- One of two side walls of an aircraft's equipment bay, and the dam for foam poured into the wing outside it. 300 a year.
- Datum: y aft from the nose, z up from the seam. The rib's inner face is 31.5 off centre.
- Stands between wing skins, at most 35.5 above and 32.5 below the seam; chord 682.
- Firewall, 6 thick, at y = 64. Cross walls, 3 thick, at 106.5, 167.5, 192, 309 and 477.
- Trays, 3 thick, with tabs 30 long centred at y = 138.5, 252 and 341; undersides at z = −25, −29.5 and −17.
- Spars, 3 thick, cross at y = 389 and 572.
- Lead duct, 12 diameter, at y = 539.5, z = −4.5.
- Belly plate, 20 × 1.5, passes under at y = 181.
- Hatch 1 thick, y = 87 to 384; latch bars at 141 and 350.
- Rail, 3 thick and 12 deep, glued along the top edge on the foam's side, y = 70 to 388; it closes the latch bars' slots to the foam.
- Load: 23 N from the engine at y = 5, through a block glued on at y = 70 to 94, 49 tall less an 8 mm groove along it.
- Petrol splashes.

Nearly everything in the bay meets this wall, so it should locate the lot without a jig. Laser-cut 3 mm plywood does that: each tab gets a slot with 0.1 play a side, and varnish keeps petrol out while glue faces stay bare.

The spars run through unbroken in length, so rib and spar are halved into each other. The rib is slotted from below up to the seam. A shallow slot in the top edge passes the front spar's cap.

The engine's 23 N acts about 77 mm ahead of the block's middle, or 1.8 N·m. Over 24 × 41 mm of glue that is roughly 0.2 MPa.

Along the hatch the top edge is 1 mm below the wing's surface, so the lid lies flush. For the foam there is a 14 mm pouring hole at y = 323 and two 3 mm air vents at y = 100 and 440. The rib stops at y = 666, short of the trailing edge, and air also escapes behind it.

The model, in build123d:

```python
"""Bay rib. The wall between the bay and the foam core, which is poured through it. Drawn flat, with the brief's y along x and its z along y."""

import math
from functools import cache
from typing import NamedTuple
from build123d import *

SKIN = 0.5
SEAM = 0.075  # half the bond line between two skins
GLUE = 0.1
PLY, THICK_PLY = 3, 6
SLOT_PLAY = 0.1
HALF_SPAN, CHORD, TIP_CHORD = 700, 682, 121
BAY = 31.5  # half width of the nose notch and of the bay
CENTRE = BAY + PLY
NOTCH = 64
WEDGE = 42  # the section ends in a straight wedge
TAIL_HALF, TAIL_SLOPE = 0.7, 0.09
STATIONS = [k / 10 * (0.02 + 0.98 * k / 10) for k in range(11)]  # shares of the chord ahead of the wedge
ROOT_UPPER = (12, 22, 29.5, 33.5, 35.5, 34.5, 30, 23, 13.8)
TIP_UPPER = (1.9, 3.5, 4.8, 5.7, 6.3, 6.6, 6.5, 6.1, 5.4)
ROOT_LOWER = (6.8, 13.8, 21, 27, 31, 32.5, 31, 25.5, 15.5)
TIP_LOWER = (1.8, 3.3, 4.4, 5.2, 5.7, 6, 6, 5.8, 5.3)
FIN_BLOCKS = ((480, 510), (575, 603))
MAIN_SPAR = 389
CAP = 2
REAR_SPAR = 572
BATTERY_STOP, FUEL_WALL, FRONT_BULKHEAD, REAR_BULKHEAD, FIN_FORMER = 106.5, 167.5, 192, 309, FIN_BLOCKS[0][0] - PLY  # front faces
BULKHEAD_TAB = (-13, -3)
FIREWALL_TAB = (-3, 7)
IGNITION_AT, TANK_AT, FLIGHT_BATTERY_AT = (BATTERY_STOP + PLY + FUEL_WALL) / 2, 252, 341
BATTERY_TRAY = (BATTERY_STOP + PLY, FUEL_WALL, -25, IGNITION_AT)  # from y, to y, underside, middle of its tabs and strap
TANK_TRAY = (200, 304, -29.5, TANK_AT)
RADIO_TRAY = (REAR_BULKHEAD + PLY, MAIN_SPAR - 1, -17, FLIGHT_BATTERY_AT)
TRAY_TAB = 30
DUCT_D = 12
WING_DUCT_Z = -4.5
POUR_AT, POUR_D, CORE_VENTS, CORE_VENT_D = (323, 2), 14, ((100, 0), (440, 0)), 3
SKID = 0.5
FILLER_PLATE_AT, FILLER_PLATE_WIDTH, FILLER_PLATE = 181, 20, 1.5
HATCH = 1
HATCH_FRONT = 87
HATCH_REAR = 384
HATCH_GAP = 0.5
LATCHES = (141, 350)
RING_GAP = 2
BAR = 3
PAD_TOP = HATCH + 0.15  # under the hatch's surface
BAR_TOP = PAD_TOP + PLY + RING_GAP
HINGE_LINE = 651
WING_COVER_AT = 539.5 - HINGE_LINE
CUT = Mode.SUBTRACT


class Panel(NamedTuple):
    """A straight-tapered surface. Each pair is (root, tip)."""

    span: tuple
    nose: tuple
    wedge: tuple
    tail: tuple
    upper: tuple
    lower: tuple
    tip_round: float
    both_ways: bool

    def at(self, pair, x):
        share = ((max(abs(x), self.span[0]) if self.both_ways else x) - self.span[0]) / (self.span[1] - self.span[0])
        return pair[0] + (pair[1] - pair[0]) * share


WING = Panel((CENTRE, HALF_SPAN), (0, CHORD - TIP_CHORD), (CHORD - WEDGE,) * 2, (CHORD,) * 2, (ROOT_UPPER, TIP_UPPER), (ROOT_LOWER, TIP_LOWER), 8, True)


def wedge_half(ahead):
    """Half thickness so far ahead of a trailing edge."""
    return TAIL_HALF + TAIL_SLOPE * ahead


def ordinates(panel, x, side, set_back=0):
    nose, wedge = panel.at(panel.nose, x) + set_back, panel.at(panel.wedge, x)
    heights = [SEAM, *(panel.at(pair, x) for pair in zip(*(panel.upper if side > 0 else panel.lower))), wedge_half(panel.at(panel.tail, x) - wedge)]
    return [(nose + share * (wedge - nose), z) for share, z in zip(STATIONS, heights)]


def section(panel, x, side, wall=0, full=1, set_back=0):
    """(y, height) of one surface from the nose to the wedge; with wall, of the skin's inside."""
    here, beside = ordinates(panel, x, side, set_back), ordinates(panel, x - 1, side, set_back)
    back = wall * math.hypot(1, beside[0][0] - here[0][0])
    points = [(here[0][0] + back, SEAM)]
    for k, (y, z) in enumerate(here[1:-1], 1):
        slope = (here[k + 1][1] - here[k - 1][1]) / (here[k + 1][0] - here[k - 1][0])
        lean = beside[k][1] - z - slope * (beside[k][0] - y)
        shift = back * (1 - STATIONS[k])
        points.append((y + shift, SEAM + (z - SEAM + slope * shift - wall * math.hypot(1, slope * full, lean * full)) * full))
    return points + [(here[-1][0], SEAM + (here[-1][1] - SEAM - wall) * full)]


def curve(x, points, side):
    return Edge.make_spline([Vector(x, y, side * z) for y, z in points], parameters=list(range(len(points))))


@cache
def surface_line(panel, x, side, wall):
    return curve(x, section(panel, x, side, wall), 1).geom_adaptor()


def height(panel, x, y, side=1, wall=0):
    """How far the surface (with wall: the skin's inside) lies from the seam plane."""
    x = max(abs(x), CENTRE) if panel.both_ways else x
    if y >= panel.at(panel.wedge, x):
        return wedge_half(panel.at(panel.tail, x) - y) - wall
    line, low, high = surface_line(panel, x, side, wall), 0, len(STATIONS) - 1
    for _ in range(24):
        middle = (low + high) / 2
        low, high = (middle, high) if line.Value(middle).Y() < y else (low, middle)
    return line.Value(low).Z()


def room(xs, ys, side, panel=WING):
    """The height that a square-edged piece may have between these stations, less its bond line."""
    return min(height(panel, x, y, side, SKIN) for x in xs for y in ys) - GLUE


def spread(a, b, count):
    return [a + (b - a) * k / (count - 1) for k in range(count)]


def band(places, top, bottom):
    """The face between two smooth edges, given as functions of the place."""
    upper, lower = [(p, top(p)) for p in places], [(p, bottom(p)) for p in places]
    with BuildSketch() as outline:
        with BuildLine():
            Spline(*upper)
            Line(upper[-1], lower[-1])
            Spline(*lower)
            Line(lower[0], upper[0])
        make_face()
    return outline.sketch


def box(x0, x1, y0, y1, radius=0):
    """A rectangle between these sizes."""
    with BuildSketch() as outline:
        with Locations(((x0 + x1) / 2, (y0 + y1) / 2)):
            if radius:
                RectangleRounded(abs(x1 - x0), abs(y1 - y0), radius)
            else:
                Rectangle(abs(x1 - x0), abs(y1 - y0))
    return outline.sketch


def slot_for(a, thickness, z0, z1):
    return box(a - SLOT_PLAY, a + thickness + SLOT_PLAY, z0, z1)


def on_centre(y):
    """Tangent to the upper surface on the centre line."""
    slope = (height(WING, 0, y + 5) - height(WING, 0, y - 5)) / 10
    return Pos(0, y, height(WING, 0, y)) * Rot(math.degrees(math.atan(slope)), 0, 0)


def on_belly(x, y):
    """Tangent to the outside of a strip glued under the lower skin, z up."""
    slope = (height(WING, 0, y - 5, -1) - height(WING, 0, y + 5, -1)) / 10
    return Pos(x, y, -height(WING, 0, y, -1) - GLUE - SKID) * Rot(math.degrees(math.atan(slope)), 0, 0)


def side_on(place):
    """A place on the centre section, in a rib's outline."""
    return Pos(place.position.Y, place.position.Z) * Rot(0, 0, place.orientation.X)


FILLER_PLATE_PLACE = on_belly(0, FILLER_PLATE_AT) * Pos(0, 0, SKID + GLUE + SKIN + GLUE)


def centre_band(y0, y1, side, inner, outer):
    """A strip that follows the centre section, between two distances outside its surface."""
    return band(spread(y0, y1, 15), lambda y: side * (height(WING, 0, y, side) + outer), lambda y: side * (height(WING, 0, y, side) + inner))


def rib_edges(x):
    return (lambda y: room((x, x + PLY), (y,), 1)), (lambda y: -room((x, x + PLY), (y,), -1))


def rib_outline(x, front, rear):
    """A rib with its halving slots for the spars."""
    top, bottom = rib_edges(x)
    nose = WING.at(WING.nose, x + PLY)
    places = [nose + r * r for r in spread(math.sqrt(front - nose), math.sqrt(rear - nose), 24)]
    with BuildSketch() as outline:
        add(band(places, top, bottom))
        add([slot_for(y, PLY, -50, 0) for y in (MAIN_SPAR, REAR_SPAR)], mode=CUT)
        add(slot_for(MAIN_SPAR, PLY, min(main_spar_edge(x, 1), main_spar_edge(x + PLY, 1)) - CAP - SLOT_PLAY, 50), mode=CUT)
    return outline.sketch


def main_spar_edge(x, side):
    return room((x,), (MAIN_SPAR, MAIN_SPAR + PLY), side)


with BuildPart() as rib:
    with BuildSketch():
        add(rib_outline(BAY, 1.8, CHORD - 16))
        add(slot_for(NOTCH, THICK_PLY, FIREWALL_TAB[0] - SLOT_PLAY, FIREWALL_TAB[1] + SLOT_PLAY), mode=CUT)
        for y in (BATTERY_STOP, FUEL_WALL, FRONT_BULKHEAD, REAR_BULKHEAD, FIN_FORMER):
            add(slot_for(y, PLY, BULKHEAD_TAB[0] - SLOT_PLAY, BULKHEAD_TAB[1] + SLOT_PLAY), mode=CUT)
        for _, _, z, middle in (BATTERY_TRAY, TANK_TRAY, RADIO_TRAY):
            add(slot_for(middle - TRAY_TAB / 2, TRAY_TAB, z - SLOT_PLAY, z + PLY + SLOT_PLAY), mode=CUT)
        with Locations(*(side_on(on_centre(y)) for y in LATCHES)):
            add(box(-15, 15, -BAR_TOP - BAR - 0.5, -BAR_TOP + 0.1), mode=CUT)
        add(centre_band(HATCH_FRONT - HATCH_GAP, HATCH_REAR + HATCH_GAP, 1, -HATCH, 1), mode=CUT)  # the hatch's land
        with Locations((HINGE_LINE + WING_COVER_AT, WING_DUCT_Z)):
            Circle((DUCT_D + GLUE) / 2, mode=CUT)
        with Locations(side_on(FILLER_PLATE_PLACE)):
            add(slot_for(-FILLER_PLATE_WIDTH / 2, FILLER_PLATE_WIDTH, -5, FILLER_PLATE + GLUE / 2), mode=CUT)
        with Locations(POUR_AT):
            Circle(POUR_D / 2, mode=CUT)
        with Locations(*CORE_VENTS):
            Circle(CORE_VENT_D / 2, mode=CUT)
    extrude(amount=PLY)

result = rib.part
```
